Closes the underside of a small servo, below its circuit board. Heights z are from the servo's base, plan positions from the middle of the case, in mm.

- Meets a rim of 40.1 x 19.8 outside and 38.1 x 17.8 inside, at z 4.5.
- Four 2 mm screws on 36 x 15.7 clamp it from below. Heads are 3.8 across and 1.66 high, and must stay above z 0.
- The board is 36 x 15.6, underside at z 3.6, with notched corners. It hangs from the motor's soldered tabs, which reach down to z 2.8. It must not shift sideways or be pushed down far.
- A soft lead grommet, waist 5.6 wide and 3.0 high, centred at z 3.0, passes the end wall on the centreline. The rim closes over it, and it has to be squeezed by about 0.4.
- Dry use, -10 to 55 °C.
- Quantity: 100,000 a year.

The screw heads and the solder tails compete for 4.5 mm of height. I put the heads in corner notches 2.2 mm deep, which leaves them about 0.5 mm above the base. The floor between is 1.2 mm thick, so the tails have 1.6 mm of air below them.

The blocks over the notches double as ledges, 0.15 mm under the board. Eight ribs locate the board with 0.2 mm of play. They stand 0.9 mm above the seam and enter the rim, so they align the cover too.

The grommet's notch is 2.6 mm deep for a 3.0 mm waist, and closing the case gives the squeeze. It is open at the seam, which avoids a side core.

PA6-GF30 in a two-plate mould, parted at the seam, suits the volume and takes the screws' clamping through 2.3 mm of solid plastic.

CAD program (FreeCAD, mm):

```python
"""Bottom cover."""

import math
import FreeCAD as App
import Part
from FreeCAD import Vector

LENGTH = 40.5
WIDTH = 20.2
CORNER_R = 0.8
DRAFT = 0.5
WALL, SIDE_WALL, ROOT_R = 1.2, 1.0, 0.4
DECK_Z = 26.0  # seam of top cover and middle case
BASE_Z = 4.5  # seam of middle case and bottom cover
REGISTER_PLAY, LEAD_IN = 0.04, 0.3
CLEAR_D = 2.2
CASE_SCREW_PITCH, POST_D = (36.0, 15.7), 4.0
NOTCH_Z, NOTCH_R = 2.2, 2.05
BOARD_SIZE = (36.0, 15.6)
BASE_R, GUIDE_T, GUIDE_H, GUIDE_X, GUIDE_Y, BOARD_PLAY, LEDGE_Z = 1.0, 1.2, 0.9, 8.0, 4.2, 0.2, 3.45
GROMMET_SQUEEZE = 0.4
GROMMET_WAIST = (5.6, 3.0)


def lean(height, angle=DRAFT):
    """How far a drafted wall moves over a height."""
    return height * math.tan(math.radians(angle))


BASE_LENGTH, BASE_WIDTH = (size - 2 * lean(DECK_Z - BASE_Z) for size in (LENGTH, WIDTH))
END_WALL_X = BASE_LENGTH / 2 - SIDE_WALL  # inner face at the lower seam
SIDE_WALL_Y = BASE_WIDTH / 2 - SIDE_WALL
CASE_SCREWS = [(sx * CASE_SCREW_PITCH[0] / 2, sy * CASE_SCREW_PITCH[1] / 2) for sx in (1, -1) for sy in (1, -1)]


def outline(corners, z):
    """Closed wire through square corners (x, y, radius), each rounded."""
    arcs = []
    for i, (x, y, r) in enumerate(corners):
        before, after = corners[i - 1], corners[(i + 1) % len(corners)]
        p = Vector(x, y, z)
        a = (Vector(before[0], before[1], z) - p).normalize()
        b = (Vector(after[0], after[1], z) - p).normalize()
        arcs.append((p + a * r, p + (a + b) * (r * (1 - math.sqrt(0.5))), p + b * r))
    edges = []
    for i, (start, middle, end) in enumerate(arcs):
        edges.append(Part.Arc(start, middle, end).toShape())
        edges.append(Part.LineSegment(end, arcs[(i + 1) % len(arcs)][0]).toShape())
    return Part.Wire(edges)


def rounded_rectangle(x, y, length, width, r, z):
    """Rounded rectangle centred on x, y."""
    return outline([(x + sx * length / 2, y + sy * width / 2, r) for sx, sy in ((1, 1), (-1, 1), (-1, -1), (1, -1))], z)


def hollow(length, width, post_r, mouth_z, floor_z):
    """Inside of a case part, drafted from its mouth, with a screw post grown into each corner."""
    sections = []
    for z in (mouth_z, floor_z):
        inset = lean(abs(z - mouth_z))
        x, y = length / 2 - inset, width / 2 - inset
        post_x = CASE_SCREW_PITCH[0] / 2 - post_r - inset
        post_y = CASE_SCREW_PITCH[1] / 2 - post_r - inset
        r = 2 * ROOT_R - inset
        corners = []
        for sx, sy in ((1, 1), (-1, 1), (-1, -1), (1, -1)):
            corner = [
                (sx * x, sy * post_y, r),
                (sx * post_x, sy * post_y, post_r + inset),
                (sx * post_x, sy * y, r),
            ]
            corners += corner if sx == sy else corner[::-1]
        sections.append(outline(corners, z))
    room = Part.makeLoft(sections, True, True)
    return room.makeFillet(ROOT_R, [e for e in room.Edges if abs(e.CenterOfMass.z - floor_z) < 1e-4])


def grommet_notch():
    """Notch in the bottom cover, in which the middle case's rim squeezes the grommet onto the lead."""
    depth = GROMMET_WAIST[1] - GROMMET_SQUEEZE
    x = END_WALL_X - 2 * SIDE_WALL
    low = GROMMET_WAIST[0] / 2
    high = low + lean(depth)
    points = [
        Vector(x, -low, BASE_Z - depth),
        Vector(x, low, BASE_Z - depth),
        Vector(x, high, BASE_Z),
        Vector(x, -high, BASE_Z),
    ]
    return Part.Face(Part.makePolygon(points + points[:1])).extrude(Vector(4 * SIDE_WALL, 0, 0))


wall_x, wall_y = END_WALL_X - REGISTER_PLAY, SIDE_WALL_Y - REGISTER_PLAY
inset = lean(BASE_Z)
cover = Part.makeLoft([
    rounded_rectangle(0, 0, BASE_LENGTH, BASE_WIDTH, CORNER_R, BASE_Z),
    rounded_rectangle(0, 0, BASE_LENGTH - 2 * inset, BASE_WIDTH - 2 * inset, CORNER_R - inset, 0),
], True, True)

# corner notches for the screw heads
grow = lean(NOTCH_Z)
for x, y in CASE_SCREWS:
    notch_x, notch_y = x + math.copysign(NOTCH_R, x), y + math.copysign(NOTCH_R, y)
    size = 4 * NOTCH_R
    cover = cover.cut(Part.makeLoft([
        rounded_rectangle(notch_x, notch_y, size, size, NOTCH_R, NOTCH_Z),
        rounded_rectangle(notch_x, notch_y, size + 2 * grow, size + 2 * grow, NOTCH_R + grow, 0),
    ], True, True))
cover = cover.removeSplitter()
cover = cover.makeFillet(BASE_R, [e for e in cover.Edges if abs(e.CenterOfMass.z) < 1e-4 and e.Length > 2 * NOTCH_R])

# hollow: the blocks over the notches are the board's ledges
cover = cover.cut(hollow(2 * wall_x, 2 * wall_y, POST_D / 2, BASE_Z, LEDGE_Z))
cover = cover.cut(hollow(2 * wall_x, 2 * wall_y, NOTCH_R + SIDE_WALL, BASE_Z, WALL)).removeSplitter()

# guide ribs locate the board and enter the middle case
deep_x, deep_y = wall_x - BOARD_SIZE[0] / 2 - BOARD_PLAY, wall_y - BOARD_SIZE[1] / 2 - BOARD_PLAY
rib_height = BASE_Z + GUIDE_H - WALL
ribs = []
for sx in (1, -1):
    for sy in (1, -1):
        x, y = sx * GUIDE_X, sy * (wall_y - deep_y / 2)
        ribs.append(Part.makeBox(GUIDE_T, deep_y, rib_height, Vector(x - GUIDE_T / 2, y - deep_y / 2, WALL)))
        x, y = sx * (wall_x - deep_x / 2), sy * GUIDE_Y
        ribs.append(Part.makeBox(deep_x, GUIDE_T, rib_height, Vector(x - deep_x / 2, y - GUIDE_T / 2, WALL)))
cover = cover.multiFuse(ribs).removeSplitter()
cover = cover.makeChamfer(LEAD_IN, [e for e in cover.Edges if abs(e.CenterOfMass.z - BASE_Z - GUIDE_H) < 1e-4])

cover = cover.cut(grommet_notch())
for x, y in CASE_SCREWS:
    cover = cover.cut(Part.makeCylinder(CLEAR_D / 2, BASE_Z + 2, Vector(x, y, -1)))

result = cover.removeSplitter()
Part.show(result)
```
